- Releases the lock of a ladder hinge by drawing a block outward.
- Origin at the hinge pivot, x along the stile, y toward its back.
- It turns on a 7 mm pin at (32, 49), between two covers that leave it a 3.9 mm gap.
- The block slides along a line at 33° from x, 14 mm outward to a stop. It has a window 4.1 mm wide, from 47.5 to 56 mm out along that line when locked. The lever must follow the block both ways.
- The stile's back is at y = 60 from x = 58 on. Folded, another stile lies at y = 68.
- A plastic grip pushes onto the lever's free end and reaches x = 100. A user may pull there with 100 N.
- Rain and dust; 300,000 a year.

The lever has to lie in the 8 mm between two folded stiles, grip included, so its handle end is a slim tang 4.4 mm high. With 3.5 mm of thickness, 100 N at the grip's far end gives 100 × 50 / (3.5 × 4.4² / 6) = 440 MPa. Structural strip would bend, so I blank the lever from annealed 42CrMo4, harden it to 36 HRC and zinc plate it.

On the other side of the pin a claw reaches 25 mm into the block's window. Its round tip, 2.5 mm in radius, stays in the window as the lever swings through some 38 degrees. Because it is caught there, the lever also shows whether the block is in or out. The claw widens from 3.6 mm at its neck toward 8 mm at the eye, as the bending grows.

A shallow hollow in the tang's upper edge lets the grip snap on.

The part in OpenSCAD (millimetres):

```openscad
// Lever.

$fn = 96;

PIN_D = 7;
PIN_AT = [32, 49];
PLAY = 0.2;
PAWL_ANGLE = 33;
LEVER_T = 3.5;
EYE_R = 8;
// it stands in a window of the pawl, so the lever is up whenever the pawl is out
CLAW_AT = [51.5, -1.5];
CLAW_R = 2.5;
CLAW_NECK = 3.6;
CLAW_ROOT = 8;
// where the lever turns along the stile
KNEE = 41;
KNEE_R = 6;
TANG_Y = 61.4;
TANG_H = 4.4;
TANG_END = 97;
TANG_R = 1.5;
// a bead in the grip snaps into the tang
CATCH_AT = 85;
CATCH_R = 2;
CATCH_H = 0.6;
GRIP_AT = 50;
CLAW_FILLET = 2;

function turned(p, angle) = [
    p.x * cos(angle) - p.y * sin(angle),
    p.x * sin(angle) + p.y * cos(angle)
];

function unit(v) = v / norm(v);

// The arc of radius r that rounds corner p between its neighbours a and b.
function rounded(a, p, b, r) =
    let (
        u = unit(a - p),
        v = unit(b - p),
        half = acos(u * v) / 2,
        centre = p + unit(u + v) * r / sin(half),
        from = p + u * r / tan(half) - centre,
        start = atan2(from.y, from.x),
        sweep = -sign(cross(u, v)) * (180 - 2 * half),
        n = ceil($fn * abs(sweep) / 360)
    )
    [for (i = [0:n]) centre + r * [cos(start + sweep * i / n), sin(start + sweep * i / n)]];

CLAW = turned(CLAW_AT, PAWL_ANGLE);
CLAW_L = norm(PIN_AT - CLAW);
top = TANG_Y + TANG_H;

module claw() {
    to_pin = PIN_AT - CLAW;

    // fillets where the neck meets the tip and the eye
    offset(r = -CLAW_FILLET) offset(delta = CLAW_FILLET) {
        translate(PIN_AT) circle(EYE_R);
        translate(CLAW) rotate(atan2(to_pin.y, to_pin.x)) {
            circle(CLAW_R);
            polygon([
                [0, -CLAW_NECK / 2],
                [CLAW_L, -CLAW_ROOT / 2],
                [CLAW_L, CLAW_ROOT / 2],
                [0, CLAW_NECK / 2]
            ]);
        }
    }
}

module tang() {
    eye_top = PIN_AT + turned([EYE_R, 0], 135);
    knee = [KNEE, top];
    end_top = [TANG_END, top];
    end_bottom = [TANG_END, TANG_Y];
    grip = [GRIP_AT, TANG_Y];
    eye_bottom = PIN_AT + turned([EYE_R, 0], -45);

    polygon(concat(
        [eye_top],
        rounded(eye_top, knee, end_top, KNEE_R),
        rounded(knee, end_top, end_bottom, TANG_R),
        rounded(end_top, end_bottom, grip, TANG_R),
        rounded(end_bottom, grip, eye_bottom, KNEE_R),
        [eye_bottom]
    ));
}

module lever() {
    linear_extrude(LEVER_T, center = true)
        difference() {
            union() {
                tang();
                claw();
            }
            translate([CATCH_AT, top + CATCH_R - CATCH_H]) circle(CATCH_R);
            translate(PIN_AT) circle(d = PIN_D + PLAY);
        }
}

lever();
```
